When the latch of a server drive tray is released, its handle should swing out by itself, and this spring does it. The handle turns 80° on an upright pin, from which everything is measured. Inside its hub is a ring-shaped room, 5.6 mm inside and 8.2 outside diameter, 5.5 high. A slot 1.4 high at the room's foot lets a leg out to a fixed wall throughout the swing, and to the right the room is open towards the handle's inner wall. With the handle shut, a fixed wall lies 12.5 behind the pin and can be reached 16 to the right; the handle's inner wall is 8.5 ahead at 13 to the right. Give at least 30 Nmm shut, and some torque still at 80°. Indoor air, 100,000 pieces a year.

A ring-shaped room round the pin suits a torsion coil with two straight legs. It is coiled from 0.7 mm stainless 301 spring wire, with a mean diameter of 6.8 mm when shut. That leaves at least 0.2 mm round the sleeve at its tightest, and the coil opens as the handle does.

About 5.4 turns at 0.8 mm pitch stand 5.0 mm high, inside the 5.5. The straight legs, 35 mm together, bend like another 35/(3π × 6.8) = 0.5 turns. The rate is 193,000 × 0.7⁴/(64 × 6.8 × 5.9) = 18 Nmm per radian. Wound by 100° when shut, it gives 31 Nmm, only just over the 30 asked. Springmakers hold such a torque to about 10%, so some springs would give only 28 and miss the need. The spring must therefore be coiled so that it is wound by 110° when shut, where its shape stays as drawn: that gives 18 × 1.92 = 34.6 Nmm, and 31 at the least. At 80° open, 30° are then left, or about 9 Nmm.

The wire's bending stress when shut is then 32 × 34.6/(π × 0.7³) = 1,030 MPa, or about 1,110 on the inside of the coil's curve, which calls for hard-drawn spring wire. The legs end on the two walls, about 20 and 15 mm from the pin. The longer one presses square on its wall, 16 mm to the right of the pin, with 34.6/16, or about 2.2 N.

The part in FreeCAD (millimetres):

```python
"""Lever spring, with the handle shut. The pin's axis is x = y = 0, the front is towards -y, and the ring-shaped room reaches from z = 2.6 to 8.1."""

from math import asin, atan2, degrees, hypot, sqrt
import FreeCAD as App
import Part
from FreeCAD import Vector

PLAY = 0.1
FRONT = -27.5
BOW_R = 380
FRONT_WALL = 2.4
BACK_WALL = -2
PIVOT = (-45, -14.5)
LEVER_BACK = 0.7
COIL_R = 3.4
COIL_WIRE = 0.7
COIL_PITCH = 0.8
COIL_TURNS = 5
COIL_Z = 3.2
LEG_X = {"bezel": 16, "lever": 13}  # where the spring's legs bear


def bow(x, back=0):
    """The y of the bowed front at x, or of a face that lies back from it."""
    return FRONT + BOW_R - sqrt((BOW_R - back) ** 2 - x * x)


def lever_front(x, deeper=0):
    return x, bow(x + PIVOT[0], LEVER_BACK + deeper) - PIVOT[1]


def spring_leg(tip, way):
    """Heading from the coil (degrees) and length of a leg that ends at tip."""
    reach = hypot(*tip)
    return degrees(atan2(tip[1], tip[0]) + way * asin(COIL_R / reach)), sqrt(reach ** 2 - COIL_R ** 2)


BEZEL_TIP = (LEG_X["bezel"], BACK_WALL - PIVOT[1] - COIL_WIRE / 3)
LEVER_TIP = lever_front(LEG_X["lever"], FRONT_WALL + COIL_WIRE / 2 + PLAY / 2)
BEZEL_LEG, LEVER_LEG = spring_leg(BEZEL_TIP, -1), spring_leg(LEVER_TIP, 1)
COIL_WRAP = 360 * COIL_TURNS + 180 + LEVER_LEG[0] - BEZEL_LEG[0]
COIL_H = COIL_PITCH * COIL_WRAP / 360

coil = Part.makeHelix(COIL_PITCH, COIL_H, COIL_R)
coil.Placement = App.Placement(
    Vector(0, 0, COIL_Z), App.Rotation(Vector(0, 0, 1), BEZEL_LEG[0] + 90)
)
first, last = coil.Edges[0], coil.Edges[-1]
coil_start = first.valueAt(first.FirstParameter)
coil_end = last.valueAt(last.LastParameter)

leg_start = Vector(*BEZEL_TIP, COIL_Z)
leg = Part.LineSegment(leg_start, coil_start).toShape()
lever_leg = Part.LineSegment(coil_end, Vector(*LEVER_TIP, COIL_Z + COIL_H)).toShape()
path = Part.Wire([leg, *coil.Edges, lever_leg])

profile = Part.Wire([Part.Circle(leg_start, coil_start - leg_start, COIL_WIRE / 2).toShape()])
spring = path.makePipeShell([profile], True, False, 0)

result = spring
Part.show(result)
```
